Two uprights hold the back of a delivery robot's upper frame. Heights are from the top of the lower deck, on which each one stands.

- Behind it lies a 2 mm back plate, held at 34, 369 and 574 mm. The plate has its own feet on the deck and so keeps the post down.
- Cover spacers with M4 studs are fixed through the same plate at 74, 299 and 534 mm.
- In front lies the middle deck's flange, with a captive M4 nut at 340 mm. Its screw comes from behind.
- Flange and plate are 14 mm apart. The covers leave 605 mm of height.
- Load: 200 N down, and 25 N fore and aft at the top.
- The frame has six more uprights, some joined by pairs of M5 screws in their ends, 18 mm apart. All should share one stock.
- Yearly need: 6,000.

Eight uprights per robot justify an extrusion of their own, in 6063-T6. The section is 30 × 14 mm: 14 fills the space between flange and plate. Two bores 18 mm apart have the core size of M5 for the uprights that are screwed at their ends. This one needs no end threads, because the back plate holds it down, so it is only sawn to 589 mm, cross-drilled, tapped and anodised.

All the cross holes lie on the centre line. Six are tapped M4, and each thread runs through two 4.5 mm walls with a small cavity between them. The hole at 340 mm is 4.5 mm clear, so that its screw passes through to the flange's nut.

The worst section is at the lowest thread. There 25 N × 555 mm = 13.9 N m acts on about 550 mm³, giving 25 MPa, far below the alloy's yield. Shallow grooves run along both broad faces.

The part in OpenSCAD (millimetres):

```openscad
// Rear post.

$fn = 96;

CLEAR = 4.5;  // M4
POST = [30, 14];
PORT_PITCH = 18;
POST_TOP = 850;
DECK_Z = 256;
DECK_T = 5;
DECK_TOP = DECK_Z + DECK_T;
SHELL_TAB_Z = [335, 560, 795];
BACK_SCREW_Z = [295, 630, 835];
MID_SCREW_Z = 601;

length = POST_TOP - DECK_TOP;
clear = [MID_SCREW_Z - DECK_TOP];
tapped = [for (z = concat(SHELL_TAB_Z, BACK_SCREW_Z)) z - DECK_TOP];

// Drills through the post from front to rear at each height.
module holes(heights, d, reach = 12) {
    for (z = heights)
        translate([0, 0, z])
            rotate([90, 0, 0])
                cylinder(d = d, h = 2 * reach, center = true);
}

module rounded_rectangle(size, r) {
    offset(r = r)
        square([size[0] - 2 * r, size[1] - 2 * r], center = true);
}

module post_section() {
    difference() {
        rounded_rectangle(POST, 1.5);
        rounded_rectangle([8, 5], 1);
        for (x = [-1, 1], y = [-1, 1])
            translate([x * (PORT_PITCH + 1) / 2, y * POST[1] / 2])
                rounded_rectangle([6, 5], 1.5);
        for (x = [-1, 1])
            translate([x * PORT_PITCH / 2, 0])
                circle(r = 2.1);  // screw ports at the core size of M5
    }
}

difference() {
    linear_extrude(height = length)
        post_section();
    holes(clear, CLEAR);
    holes(tapped, 4);
}
```
